This bar swings the three moving contacts of a 400 V breaker together and insulates them from each other, close to the arcs. Datum: its axis, contacts closed; forward is toward the supply, up is away from the panel.

- Bearings: open 10.2 mm seats in two walls, 15.6 to 18.2 mm either side of the middle.
- Poles 25 mm apart. Each arm, 3 mm thick, turns on a 3 x 8 mm pin 3 mm forward, 8 mm up. It may swing 4.5° down and 17° up. A 5.6 mm spring under its tail stands 4.5 mm behind the axis, seated 5 mm below it. The arm's underside runs 4 mm below its pin. The tail reaches 12.5 mm behind the pin, its underside 2.5 mm below it, and carries an 8 mm wide braid on top.
- Each contact presses 9 N, 36.5 mm forward.
- Drive: 3 mm pin, 13.2 mm forward, with two 1 mm links, 4 mm apart inside.
- Two handle heels, 11.1 to 12.6 mm from the middle, radius 1.5 mm, move straight at the axis, 124° up from forward. Stop them 11.5 mm from it, 170 N together; let them pass once the bar has opened 28.5°. The frame's steel sides stand just outside the heels, 12.8 mm from the middle.

200,000 a year.

The bar must insulate, stay rigid near arcs and stop the handle. Filled phenolic does not soften in that heat. It is compression moulded with draft. The two lines of pin holes run across the mould's draw, so they are drilled afterwards, in line from both ends.

A 10 mm shaft joins three blocks 12.5 mm wide. An outer contact twists it with 9 × 36.5 = 330 N·mm, only 1.7 MPa. The 8 mm arm pins end about 2.2 mm inside the block faces, which keeps live metal away from the next pole.

The floors of each arm slot are its stops: the front edge after 4.5° down, the rear floor after 17° of blow-open. A well, 6 mm wide at its mouth, guides the spring.

Two cams of 10 mm radius meet the heels. The push points at the axis, so it cannot turn the bar and force a welded contact. With the bar open they have swung aside. Flanges of 14 mm diameter, just outside the two walls, locate the bar sideways and shield the open bearings.

The model, in build123d:

```python
"""Crossbar."""

from math import cos, radians, tan
from build123d import *

PITCH = 25
POLES, SIDES = (-PITCH, 0, PITCH), (-1, 1)
DRAFT = 0.6
BAY_X = 15.9
POLE_WALL = 2
BAR = Vector(-9.5, 13)
ARM = BAR + (3, 8)
DRIVE = BAR + (13.2, 0)
WIPE = 4.5
BLOW_OFF = 17
PIN = 3
HOLE = 3.1
LINK_T = 1
LOWER_X = 2
FRAME_X = 12.8
CAM_R = 10
SHAFT_D = 10
ARM_T = 3
ARM_R = 4
TAIL_Y = -12.5
TAIL_UNDER = -2.5
WELL = Vector(-4.5, -5)
WELL_D = 6
BRAID_W = 8


def turned(point, angle, about=Vector()):
    return about + (Vector(point) - about).rotate(Axis.Z, angle)


ADD, CUT, COMMON = Mode.ADD, Mode.SUBTRACT, Mode.INTERSECT


def outline(*corners):
    """A polygon; a third number rounds that corner."""
    with BuildSketch(mode=Mode.PRIVATE) as sketch:
        points = [tuple(c)[:2] for c in corners]
        area = sum(a[0] * b[1] - a[1] * b[0] for a, b in zip(points, points[1:] + points[:1]))
        Polygon(points if area > 0 else points[::-1], align=None)
        for x, y, *radius in corners:
            if any(radius):
                fillet(sketch.vertices().sort_by_distance((x, y, 0))[0], radius[0])
    return sketch.sketch


def prism(shape, start, end, mode=ADD, plane=Plane.XY, taper=DRAFT):
    """Extrudes a flat shape from one level to another; it narrows by the draft on the way."""
    with BuildPart(mode=Mode.PRIVATE) as feature:
        extrude(shape, end - start)
        if taper:
            draft(feature.faces().filter_by(Plane.XY, reverse=True), Plane.XY, taper if end > start else -taper)
    add(plane.offset(start) * feature.part, mode=mode)


def across(shape, start, end, mode=ADD):
    """A side view (y, z), extruded straight across the poles."""
    prism(shape, start, end, mode, Plane.YZ, 0)


def rect(xs, ys, r=0):
    return outline((xs[0], ys[0], r), (xs[1], ys[0], r), (xs[1], ys[1], r), (xs[0], ys[1], r))


def disc(d, centre=(0, 0)):
    with BuildSketch(mode=Mode.PRIVATE) as sketch:
        with Locations(centre):
            Circle(d / 2)
    return sketch.sketch


def about(centre, width):
    return centre - width / 2, centre + width / 2


CROSSBAR_HOLES = (ARM - BAR, PIN + 0.2), (DRIVE - BAR, HOLE)
drilled = True

arm, drive = ARM - BAR, DRIVE - BAR
rear, front, bottom = -9.2, drive.X + 4, WELL.Y - 1.2
ledge = arm.Y - ARM_R / cos(radians(WIPE)) - (front - arm.X) * tan(radians(WIPE))
heel = arm + turned((TAIL_Y + 0.3, TAIL_UNDER), BLOW_OFF)
cheek = outline((rear - 1, bottom + 2.2), (rear + 1.2, bottom), (0, bottom, 3), (6, -4, 5), (front + 1, -3.4),
                (front + 1, 4.5), (9, 5.5, 2), (5, 11.5, 3), (-0.5, 11.5, 3), (-3.5, 7, 2), (rear - 1, 5.8))
with BuildPart(mode=Mode.PRIVATE) as block:
    for end in bottom - 1, 12:
        prism(rect(about(0, 12.5), (rear, front), 1), 0, end)
    across(cheek, -8, 8, COMMON)
with BuildPart(mode=Mode.PRIVATE) as cams:  # they bar the handle from OFF while a contact is shut
    for side in SIDES:
        prism(rect((side * (BRAID_W / 2 + 0.6), side * (FRAME_X - 0.3)), (-7.7, -3.6)), 0, CAM_R)
    across(disc(2 * CAM_R), -FRAME_X, FRAME_X, COMMON)
with BuildPart() as bar:
    across(disc(SHAFT_D), -PITCH, PITCH)
    with Locations([(x, 0) for x in POLES]):
        add(block.part)
    add(cams.part)
    for side in SIDES:  # flanges locate it and shield the bearings
        x = BAY_X + POLE_WALL + 0.5
        revolve(outline((side * x, 0), (side * (x + 0.4), 7), (side * (x + 2), 7), (side * (x + 2), 0)), Axis.X)
    for x in POLES:
        prism(rect(about(x, ARM_T + 0.45), (WELL.X, 20)), 12, ledge, CUT)
        prism(rect(about(x, ARM_T + 0.45), (-12, WELL.X + 1)), 12, heel.Y, CUT)
        prism(disc(WELL_D + 0.1, (x, WELL.X)), 12, WELL.Y, CUT)
    prism(rect(about(0, 2 * LOWER_X + LINK_T + 1.6), (arm.X + 1, 20)), 12, ledge, CUT)
    for side in SIDES:  # slots for the lower links
        for start in bottom, 12:
            prism(rect(about(side * (LOWER_X + LINK_T / 2), 1.6), (7, 20)), start, 0, CUT)
    if drilled:
        for centre, d in CROSSBAR_HOLES:
            across(disc(d, centre), -35, 35, CUT)

result = bar.part
```
